A hydraulic cylinder raises a film roll by turning a 100 mm shaft through this lever. With the shaft as datum and the line to the cylinder's pin as 0°, the pin is 25 mm across at 250 mm, and the cylinder's eye is 30 mm wide. The cylinder pushes with 19.2 kN. Two keys, 28 mm wide, stand 6 mm out of the shaft at 0° and 180°. The lever also carries a 30 mm lead screw at 118 mm and 146°, whose housing is held on the outer face by four M6 screws on a 75 mm circle, the first at 37°. That screw pushes the lever along the shaft with up to 6 kN. Between the neighbours on the shaft there are 65 mm. Each machine has one at the left and one at the right, both with the same side up: 120 a year.

The keys set the material. At 19.2 kN × 0.25 m the lever passes on 4.8 kNm, so each key presses with 48 kN on 60 × 6 mm, or 133 MPa. S355 bears that with more than twice in hand.

The lever is 60 mm thick, within the 65 mm free. One flame-cut outline joins three bosses: 78 mm in radius at the shaft, 32 mm at the pin and 50 mm at the lead screw. A 30 mm slot makes a fork with two 15 mm cheeks, so the pin is held on both sides of the cylinder's eye.

The housing's M6 threads are cut 18 mm deep into both faces. One lever then serves left and right, though its outer face changes. An M12 thread square to the keys takes a screw that can be sunk into the shaft against the 6 kN.

The three bores are machined in one set-up, to keep pin and lead screw parallel to the shaft, and the fork is milled after them. The keyways are broached.

CAD program (build123d, mm):

```python
"""Lift lever."""

import math
from functools import cache
from build123d import *

def polar(r, angle, about=(0, 0)):
    return (about[0] + r * math.cos(math.radians(angle)), about[1] + r * math.sin(math.radians(angle)))


def heading(a, b):
    return math.degrees(math.atan2(b[1] - a[1], b[0] - a[0]))


def circle_of(d, count, start=0, about=(0, 0)):
    return [polar(d / 2, start + k * 360 / count, about) for k in range(count)]


key_sizes = {18: (6, 6, 3.5, 2.8), 30: (8, 7, 4, 3.3), 35: (10, 8, 5, 3.3), 38: (10, 8, 5, 3.3), 45: (14, 9, 5.5, 3.8),
             50: (14, 9, 5.5, 3.8), 100: (28, 16, 10, 6.4)}  # DIN 6885: width, height, depth in shaft, depth in hub
cylinders = {"lay-on": (77, 20, 418, 50, 16, 25, True), "nip": (64, 16, 130, 25, 12, 16, True),
             "hook": (50, 22, 412, 190, 16, 25, False), "lift": (82, 40, 326, 160, 25, 30, False)}
unwind_turn = -27
swing_d = 100
feather_turns = (0, 180)
lever_t = 60
lift_r = 250
lift_pin_d, lift_eye_w = cylinders["lift"][4:6]
fork_depth = 38
dog_d = 12
dog_turn = -90
screw_eye = polar(118, 146)
screw_d = 30
gearbox_circle = 75
gearbox_tap_depth = 18
gearmotor_turn = -35


def radial(r, z, angle=90):
    """At radius r from a piece's axis, with z outward."""
    return Location(Plane((*polar(r, angle), z), x_dir=(0, 0, 1), z_dir=(*polar(1, angle), 0)))


standing = (Align.CENTER, Align.CENTER, Align.MIN)


def rounded(size, r, *spots):
    """A rectangle with round corners at each of the spots."""
    with BuildSketch() as sketch:
        with Locations(*spots):
            RectangleRounded(*size, r)
    return sketch.sketch


def wrapped(*eyes):
    """The outline drawn taut round circles (u, v, radius), given anticlockwise; one of negative radius presses on it from outside."""
    pairs = list(zip(eyes, eyes[1:] + eyes[:1]))
    normals = [heading(a, b) - math.degrees(math.acos((a[2] - b[2]) / math.dist(a[:2], b[:2]))) for a, b in pairs]
    with BuildSketch() as sketch:
        with BuildLine():
            for (a, b), n, m in zip(pairs, normals, normals[1:] + normals[:1]):
                strand = Line(polar(a[2], n, a), polar(b[2], n, b))
                TangentArc(strand @ 1, polar(b[2], m, b), tangent=strand % 1)
        make_face()
    return sketch.sketch


def boss(spots, d, z0, z1, plane=Plane.XY, mode=Mode.ADD):
    with Locations(*[plane.location * Pos(u, v, min(z0, z1)) for u, v in spots]):
        Cylinder(d / 2, abs(z1 - z0), align=standing, mode=mode)


def drill(spots, d, z0, z1, plane=Plane.XY):
    boss(spots, d, z0, z1, plane, Mode.SUBTRACT)


def block(xs, ys, zs, mode=Mode.ADD):
    with Locations((min(xs), min(ys), min(zs))):
        Box(*(abs(b - a) for a, b in (xs, ys, zs)), align=Align.MIN, mode=mode)


def cross_hole(d, r0, r1, z, angle=90):
    drill(centre, d, r0, r1, Plane(radial(0, z, angle)))


def keyed_bore(d, z0, z1, ease=0, turns=(0,)):
    width, _, _, depth = key_sizes[d]
    drill(centre, d, z0, z1)
    with Locations(*[Rot(0, 0, turn) for turn in turns]):
        block((0, d / 2 + depth), (-(width + ease) / 2, (width + ease) / 2), (z0, z1), Mode.SUBTRACT)


centre = [(0, 0)]
gearbox_screws = circle_of(gearbox_circle, 4, 45 + gearmotor_turn - unwind_turn, screw_eye)


def lever_fork():
    return Plane.XZ * rounded((3 * fork_depth, lift_eye_w), 10, (lift_r + fork_depth / 2, lever_t / 2))


@cache
def make_lift_lever():
    with BuildPart() as part:
        extrude(wrapped((0, 0, 78), (lift_r, 0, 32)), lever_t)
        extrude(wrapped((0, 0, 76), (*screw_eye, 50)), lever_t)
        keyed_bore(swing_d, 0, lever_t, turns=feather_turns)
        extrude(lever_fork(), lever_t, both=True, mode=Mode.SUBTRACT)
        drill([(lift_r, 0)], lift_pin_d, 0, lever_t)
        drill([screw_eye], screw_d + 1, 0, lever_t)
        for z, way in ((0, 1), (lever_t, -1)):  # both faces, so that one lever serves left and right
            drill(gearbox_screws, 6, z, z + way * gearbox_tap_depth)
        cross_hole(dog_d, 0, swing_d, lever_t / 2, dog_turn)
    return part.part


result = make_lift_lever()
```
